Two of these hinged blades make up a small drone's rotor, which turns anticlockwise seen from above and must lift 0.86 N at 10,000 rpm on no more than 8 mN m. Each pivots 4.8 mm from the rotor's axis on a screw with a 2.6 mm shoulder 1.9 mm long and a head 4 mm across and 0.9 mm high, and rests on the flat top of a motor bell 16.8 mm across, in whose middle a hub 3 mm across stands 0.5 mm high; the other blade's pivot is 9.6 mm away. The drone's body begins 67 mm from the rotor's axis, and when the blades are stowed another arm lies 3.8 mm above the bell. Owners will hit things with them and replace them, and we need 400,000 a year.

Lift within a small torque calls for a long, slender blade. This one reaches 58.5 mm from its pivot, so the tip runs at 63.3 mm radius and clears the body by nearly 4 mm.

A blade of about 1 g, with its centre some 30 mm out, pulls with 0.001 x 1047² x 0.03 = 33 N. The root is 6.2 mm across and leaves about 8 mm² beside the screw, so the mean stress is 4 MPa. Glass-filled nylon carries that and keeps the thin blade stiff. It is injection moulded, with a parting that follows the twist.

The chord is widest, 15 mm, at 27 mm from the pivot, where the slope is about 16°. Over the bell the trailing edge stays high; further out it dips below the bell's face. Nothing rises more than about 3 mm, so the stowed blade clears the arm above.

The nose is round. The tail tapers to 0.7 mm so that it fills, then is bevelled to 0.3 mm. The screw's head sinks into the root.

The model, in CadQuery:

```python
"""Anticlockwise blade."""

import math
import cadquery as cq

PLAY = 0.2  # on diameter, in moulded running fits
ROOT_D = 6.2
ROOT_H = 2.8
SHOULDER_D = 2.6
BLADE_HEAD_D = 4
BLADE_HEAD_H = 0.9
BLADE = [
    (1.5, 2.2, 2.2, 1.9, 1.2, 1.2),
    (6, 3.5, 4.2, 1.7, 1.9, 0.8),
    (12, 5.4, 6.1, 1.5, 2.4, 0.3),
    (19, 6.4, 7.4, 1.4, 2.5, -1.7),
    (27, 6.8, 8.2, 1.3, 2.4, -1.9),
    (36, 6.5, 7.9, 1.2, 2.1, -1.1),
    (45, 5.5, 6.6, 1.1, 1.8, -0.4),
    (52, 4.5, 5.0, 1.1, 1.5, 0.0),
    (56.5, 3.7, 3.8, 1.0, 1.3, 0.3),
    (58.5, 2.4, 3.0, 1.0, 1.1, 0.4),
]
CAMBER = 0.035  # as a share of the chord
BLADE_TAIL, BLADE_BEVEL, BLADE_EDGE = 0.7, 0.4, 0.3  # the nose is round; the tail tapers as far as filled nylon fills, and is then bevelled to its edge


def on_camber(nose, tail, share):
    """The point (y, z) of a section's middle line at that share of its chord."""
    return nose + (tail - nose) * share + cq.Vector(0, 4 * CAMBER * (tail.x - nose.x) * share * (1 - share))


def half_thickness(thick, share):
    """The NACA four-digit aerofoil, opened to the tail's thickness."""
    form = 0.2969 * share**0.5 - 0.126 * share - 0.3516 * share**2 + 0.2843 * share**3 - 0.1036 * share**4
    return 5 * (thick - BLADE_TAIL / 3) * form + share * BLADE_TAIL / 2


def make_clockwise_blade():
    """It points along x from its pivot, and lies on the bell at z = 0."""
    steps = [k / 6 for k in range(-6, 7)]  # from the tail along the underside, round the nose and back over the top
    sections = []
    for radius, lead, trail, thick, z_lead, z_trail in BLADE:
        nose, tail = cq.Vector(-lead, z_lead), cq.Vector(trail, z_trail)
        body = 1 - BLADE_BEVEL / (lead + trail)
        skin = [on_camber(nose, tail, body * s * s) + cq.Vector(0, math.copysign(half_thickness(thick, s * s), s)) for s in steps]
        section = (
            cq.Workplane("YZ", origin=(radius, 0, 0))
            .spline(skin, parameters=steps)
            .lineTo(trail, z_trail + BLADE_EDGE / 2)
            .lineTo(trail, z_trail - BLADE_EDGE / 2)
            .close()
        )
        sections.append(section.val())
    blade = cq.Workplane(obj=cq.Solid.makeLoft(sections))

    root = cq.Workplane("XY").circle(ROOT_D / 2).extrude(ROOT_H)
    bore = cq.Workplane("XY").circle((SHOULDER_D + PLAY) / 2).extrude(ROOT_H)
    head_depth = BLADE_HEAD_H + 0.15
    head = cq.Workplane("XY", origin=(0, 0, ROOT_H - head_depth)).circle((BLADE_HEAD_D + PLAY) / 2).extrude(head_depth)
    return blade.union(root).cut(bore).cut(head)


def make_anticlockwise_blade():
    return make_clockwise_blade().mirror("XZ")


result = make_anticlockwise_blade()
```
